At each end of a tracked demolition robot, a box-shaped bracket carries two folding legs, and we need the plate that closes its underside, 400 a year. The bracket's front and back plates stand 90 mm apart; both are bent in the middle, so that each half sweeps 7° away from the machine, and the back plate's bend has a 38 mm inside radius on the box's side. Their lower edges lie 45 mm under the leg hinges' axis, the hinge bosses, 62 mm across, are centred on it 252 mm from the middle, and two cross webs stand on the floor 135 to 148 mm from the middle. The roof lies 240 mm higher. A foot 870 mm from the middle can press up with 14 kN, and rain and slurry get in.

The floor works as the lower flange of the box. At the webs the foot's moment gives 14 kN × 0.73 m / 0.24 m = 43 kN. I use 9.53 mm S355: even if the floor carried all of this past its drain hole, it would see 43,000 / (70 × 9.5) = 65 MPa.

It is laser-cut to the same 7° sweep as the plates, so it needs no bending. In front it has 0.1 mm of play. Behind it has 0.4 mm, because the back plate's bend cuts some 0.3 mm across the floor's sharp corner.

The plate is 390 mm long. It runs 47 mm past the webs, for their welds, and stops short of the hinge bosses. Its underside sits 3 mm above the plates' lower edges, which leaves a ledge for the weld. A 20 mm hole in the middle drains the box.

CAD program (CadQuery, mm):

```python
"""Bracket floor. X runs away from the machine, from the middle of the leg hinges; z = 0 is the floor's underside, 42 mm under the hinges' axis."""

import math
import cadquery as cq

T10 = 9.53
LEG_HINGE, LEG_SKEW = (847, 252, 390), 7
BRACKET_IN = 45
BRACKET_HALF = 195


def tan(angle):
    return math.tan(math.radians(angle))


def wing_x(y, depth):
    """How far forward of the leg hinges a face of the bracket lies, at y from the middle."""
    return (y - LEG_HINGE[1]) * tan(LEG_SKEW) + depth / math.cos(math.radians(LEG_SKEW))


def bracket_plan(half):
    """What lies between the front and the back plate."""
    edge = lambda depth: [(wing_x(abs(y), depth), y) for y in (-half, 0, half)]
    return cq.Workplane("XY").polyline(edge(BRACKET_IN - 0.1) + edge(0.4 - BRACKET_IN)[::-1]).close()


floor = (
    bracket_plan(BRACKET_HALF)
    .extrude(T10)
    .faces(">Z")
    .workplane(origin=(wing_x(0, 0), 0, T10))
    .hole(20)  # drain
)

result = floor
```
